Folding leg for a low camp table: 100,000 a year, plus as many mirrored.

Datum: the pivot, at mid-thickness of a slat 55 mm wide and 10 thick.

- A 0.5 mm collar stands on each slat side. The pivot pin is 4 mm at the outer side and 3 mm at the inner, where its end flares to 4.3 mm and must finish flush; the next slat is 3 mm from this one.
- Open, the leg stops against the slat's underside 21 degrees past upright, foot outward, with the pivot 95 to 130 mm above ground.
- Stowed, it lies along the slat toward the middle, within 135 mm, and not above the slat's top. A 2 mm bumper under the slat, 107 mm from the pivot, stops it. A clip 18 mm wide fills the slat's centreline from 3.5 to 23.5 mm, and rods lie 5 mm below the underside.

One leg may take 118 N. Wet ground.

Stowed, the leg has to wrap the slat, so it is a channel: 1 mm 5052-H32 sheet, which bends well, pressed in a progressive die and anodised.

Two round ears sit over the collars, making it 58 mm wide. The outer has a 4.1 mm hole; the inner has a 3.1 mm hole countersunk to 4.3, so the pin's end is flush.

The top edge of the web is the stop. It meets the underside 10.5 mm outboard of the pivot, while the foot stands 46 mm out, so load presses the leg open. At 118 N the bending is at most 5.4 N m, about 60 MPa at the notch.

That notch, 20 mm wide and 20 deep, clears the clip. The web reaches 3 mm below the slat when stowed, clear of the rods, and the flanges end 0.3 mm below the slat's top. At 125 mm long, with a 10 mm round foot, the leg puts the pivot 115.5 mm up. An arch divides the foot into two toes.

CAD program (FreeCAD, mm):

```python
"""Leg. A channel that hangs from its pivot, the y axis, with the web toward +x and the inner ear at +y."""

import FreeCAD as App
import Part
from FreeCAD import Vector
from math import cos, radians, sin

SLAT_W = 55
SLAT_H = 10
SPLAY = 21
LEG_L, LEG_T, WEB_X, BEND_R = 125, 1, 8, 1.5
EAR_R, EAR_ROOT_R, FOOT_R = 4.7, 1.5, 10
NOTCH_W, NOTCH_DEPTH, NOTCH_R = 20, 20, 7
ARCH_W, ARCH_R, TOE_R = 43, 27, 3
COLLAR_T = 0.5
LEG_W = SLAT_W + 2 * (COLLAR_T + LEG_T)
FLANGE = WEB_X + EAR_R
SIN, COS = sin(radians(SPLAY)), cos(radians(SPLAY))
SHOULDER = (SLAT_H / 2 + WEB_X * SIN) / COS  # the web ends where it stops on the slat
PIVOT_HOLE = 4.1
TAIL_HOLE = 3.1
FLARE_D = 4.3


def rounded_bar(inset, radius):
    """Upright bar with rounded corners, longer than the leg at both ends."""
    bar = Part.makeBox(
        2 * (FLANGE - inset),
        LEG_W - 2 * inset,
        LEG_L + 3 * EAR_R,
        Vector(WEB_X - 2 * FLANGE + inset, -LEG_W / 2 + inset, -LEG_L - EAR_R),
    )
    return bar.makeFillet(radius, [e for e in bar.Edges if e.BoundBox.ZLength > LEG_L])


def cross_edges(shape, y, z):
    """Edges parallel to x at height z, at y and -y."""
    return [
        e
        for e in shape.Edges
        if e.BoundBox.XLength > LEG_T / 2
        and all(abs(abs(v.Y) - y) < 1e-4 and abs(v.Z - z) < 1e-4 for v in e.Vertexes)
    ]


leg = rounded_bar(0, BEND_R + LEG_T).cut(rounded_bar(LEG_T, BEND_R))


# side outline: ear, shoulder and round foot
def side_point(x, z):
    return Vector(x, -LEG_W, z)


C45 = cos(radians(45))
ear = Part.Arc(side_point(-EAR_R, 0), side_point(0, EAR_R), side_point(EAR_R, 0))
ear_root = Part.Arc(
    side_point(EAR_R, -SHOULDER + EAR_ROOT_R),
    side_point(EAR_R + EAR_ROOT_R * (1 - C45), -SHOULDER + EAR_ROOT_R * (1 - C45)),
    side_point(EAR_R + EAR_ROOT_R, -SHOULDER),
)
foot = Part.Arc(
    side_point(-EAR_R + FOOT_R, -LEG_L),
    side_point(-EAR_R + FOOT_R * (1 - C45), -LEG_L + FOOT_R * (1 - C45)),
    side_point(-EAR_R, -LEG_L + FOOT_R),
)
web_side = Part.makePolygon(
    [
        side_point(EAR_R + EAR_ROOT_R, -SHOULDER),
        side_point(WEB_X + LEG_T, -SHOULDER),
        side_point(WEB_X + LEG_T, -LEG_L),
        side_point(-EAR_R + FOOT_R, -LEG_L),
    ]
)
outline = Part.Wire(
    [
        ear.toShape(),
        Part.makeLine(side_point(EAR_R, 0), side_point(EAR_R, -SHOULDER + EAR_ROOT_R)),
        ear_root.toShape(),
        *web_side.Edges,
        foot.toShape(),
        Part.makeLine(side_point(-EAR_R, -LEG_L + FOOT_R), side_point(-EAR_R, 0)),
    ]
)
side = Part.Face(outline).extrude(Vector(0, 2 * LEG_W, 0))
leg = leg.common(side)

# arch between the toes, and the notch between the two stop edges
arch_top = ARCH_W / 2 - LEG_L
triangle = Part.makePolygon(
    [
        Vector(0, -ARCH_W / 2, -LEG_L),
        Vector(0, ARCH_W / 2, -LEG_L),
        Vector(0, 0, arch_top),
        Vector(0, -ARCH_W / 2, -LEG_L),
    ]
)
arch = Part.Face(triangle).extrude(Vector(WEB_X + LEG_T, 0, 0))
arch = arch.makeFillet(ARCH_R, cross_edges(arch, 0, arch_top))
notch = Part.makeBox(
    WEB_X + LEG_T,
    NOTCH_W,
    2 * NOTCH_DEPTH,
    Vector(0, -NOTCH_W / 2, -SHOULDER - NOTCH_DEPTH),
)
notch = notch.makeFillet(NOTCH_R, cross_edges(notch, NOTCH_W / 2, -SHOULDER - NOTCH_DEPTH))
leg = leg.cut(arch).cut(notch)

for y, z, radius in (ARCH_W / 2, -LEG_L, TOE_R), (NOTCH_W / 2, -SHOULDER, LEG_T):
    leg = leg.makeFillet(radius, cross_edges(leg, y, z))

# the outer ear takes the rivet's shank, the inner one its tail
shank_hole = Part.makeCylinder(PIVOT_HOLE / 2, LEG_T, Vector(0, -LEG_W / 2, 0), Vector(0, 1, 0))
flare_depth = (FLARE_D - TAIL_HOLE) / 2
flare = Part.makeCone(
    FLARE_D / 2, TAIL_HOLE / 2, flare_depth, Vector(0, LEG_W / 2, 0), Vector(0, -1, 0)
)
tail_hole = Part.makeCylinder(
    TAIL_HOLE / 2,
    LEG_T - flare_depth,
    Vector(0, LEG_W / 2 - flare_depth, 0),
    Vector(0, -1, 0),
)
leg = leg.cut(shank_hole).cut(flare.fuse(tail_hole))

result = leg
Part.show(result)
```
